This part joins a pan servo to the top of a robot's tubular mast, with the pan axis on the tube's axis. The tube is 32 mm outside and 28 mm inside, with 4.5 mm screw holes in front and at the back, 10 mm below its rim. Cables leave through a 13 mm hole centred 46 mm below the rim. The servo's flat underside is 35.5 mm wide and reaches from 13 mm ahead of the axis to 38 mm behind it. It has M2.5 threads 14.5 mm either side of the centreline, 17 and 32 mm behind the axis. Servo, bracket and camera weigh about 0.6 kg and shake as the robot drives outdoors. One per robot, 40 a year.

I mill plate and spigot from one block of 6061-T6 in two holdings, so no joint can work loose under the shaking head. The spigot's threads enter from the front and from the back, and take two more holdings on a three-axis mill.

The spigot is 27.7 mm across, 0.3 mm less than the tube's bore, and 20 mm long, so it ends well above the cable hole. Two M4 threads across it, 10 mm below the plate, take screws through the tube's wall and stop the head from turning.

The plate is 44 × 62 mm and 12 mm high, and reaches past the servo at both ends. A channel 22 mm wide and 6 mm deep runs along its top and leaves a rail on each side for the servo to stand on. The four servo screws pass up through these rails. The nearest lie 22 mm from the axis, so their heads clear the outside of the tube.

The part in FreeCAD (millimetres):

```python
"""Head base."""

import FreeCAD as App
import Part
from FreeCAD import Vector

PITCH = {2: 0.4, 2.5: 0.45, 3: 0.5, 4: 0.7, 5: 0.8, 6: 1}
CLEAR = {2: 2.4, 2.5: 2.9, 3: 3.4, 4: 4.5, 5: 5.5, 6: 6.6}
M4_THREAD = 10
EDGE = 0.5  # lead-in chamfers
SIDES = (1, -1)
MAST_D = 32
MAST_TOP = 996
MAST_WALL = 2
MAST_SCREW_Z = 986
SERVO_HOLES = [(side * 14.5, y) for side in SIDES for y in (17, 32)]
BASE_W, BASE_FRONT, BASE_BACK = 44, 22, 40
BASE_T, BASE_H, BASE_CHANNEL = 6, 12, 22
SPIGOT_D, SPIGOT_L = MAST_D - 2 * MAST_WALL - 0.3, 20


def drill(shape, points, diameter):
    """Through holes along z."""
    box = shape.BoundBox
    return shape.cut([
        Part.makeCylinder(diameter / 2, box.ZLength + 2, Vector(x, y, box.ZMin - 1))
        for x, y in points
    ])


def tap(shape, places, size, depth):
    """Blind threads, drilled three pitches deeper."""
    for origin, way in places:
        mouth = origin + way  # 1 mm outside the surface
        thread = Part.makeCylinder(size / 2, depth + 1, mouth, -way)
        core = Part.makeCylinder((size - PITCH[size]) / 2, depth + 3 * PITCH[size] + 1, mouth, -way)
        shape = shape.cut(thread).cut(core)
    return shape


SPIGOT_SCREWS = [
    (Vector(0, way * SPIGOT_D / 2, MAST_SCREW_Z - MAST_TOP), Vector(0, way, 0)) for way in (-1, 1)
]

base = Part.makeBox(BASE_W, BASE_FRONT + BASE_BACK, BASE_H, Vector(-BASE_W / 2, -BASE_FRONT, 0))
base = base.makeFillet(2, [e for e in base.Edges if abs(e.CenterOfMass.z - BASE_H / 2) < 0.01
                           and abs(e.Length - BASE_H) < 0.01])
base = base.cut(Part.makeBox(BASE_CHANNEL, 3 * BASE_BACK, BASE_H,
                             Vector(-BASE_CHANNEL / 2, -1.5 * BASE_BACK, BASE_T)))
base = base.fuse(Part.makeCylinder(SPIGOT_D / 2, SPIGOT_L, Vector(0, 0, -SPIGOT_L))).removeSplitter()
base = base.makeChamfer(EDGE, [e for e in base.Edges if abs(e.CenterOfMass.z + SPIGOT_L) < 0.01])
base = drill(base, SERVO_HOLES, CLEAR[2.5])
base = tap(base, SPIGOT_SCREWS, 4, M4_THREAD)

result = base
Part.show(result)
```
